- Job: corner post of a floor-standing machine cabinet. It carries the deck and joins the frame's rails.
- Datum: lower end, z = 0, on the post's axis.
- Below: a 10 mm steel foot plate. An M16 levelling screw comes up through it on the axis and can reach z = 80.
- Above: the deck's underside at z = 730.
- Rails 40 mm square meet two adjacent sides at z = 0 to 40 and z = 690 to 730.
- Cover sheets lie flat on the other two sides, each 20 mm from the axis.
- Load: the 200 kg machine may rock on two opposite feet, so 1 kN along the post.
- Dry indoor shop floor.
- 480 a year.

The post needs flat sides for rails and sheets, and a hollow core for the levelling screw. Square tube gives both, so I saw it from 40 x 40 x 2 mm S235 and machine nothing else. With the axis 20 mm from the sheets, a 40 mm tube lies flush against them and matches the rails' width.

The 36 mm bore clears the M16 screw all the way. Length is 730 mm with square ends, so the tube stands directly on the foot plate and ends level with the deck's underside.

Strength isn't the limit: 1,000 N on about 297 mm² is 3.4 MPa. The 2 mm wall is there for welding, since the rails are MIG welded to it and thinner tube burns through more easily. The post is powder coated with the finished frame.

The model, in CadQuery:

```python
"""Frame upright."""

import cadquery as cq

TUBE, TUBE_WALL = 40, 2  # frame
FOOT_Z = 110
FOOT_PLATE_T = 10
FRAME_Z = FOOT_Z + FOOT_PLATE_T
DECK_Z = 860
DECK_T = 10
FRAME_TOP = DECK_Z - DECK_T
w = TUBE
h = TUBE
t = TUBE_WALL
length = FRAME_TOP - FRAME_Z

outer = cq.Workplane("XY").rect(w, h).extrude(length).edges("|Z").fillet(1.5 * t)
bore = (
    cq.Workplane("XY")
    .rect(w - 2 * t, h - 2 * t)
    .extrude(length)
    .edges("|Z")
    .fillet(0.5 * t)
)

result = outer.cut(bore)
```
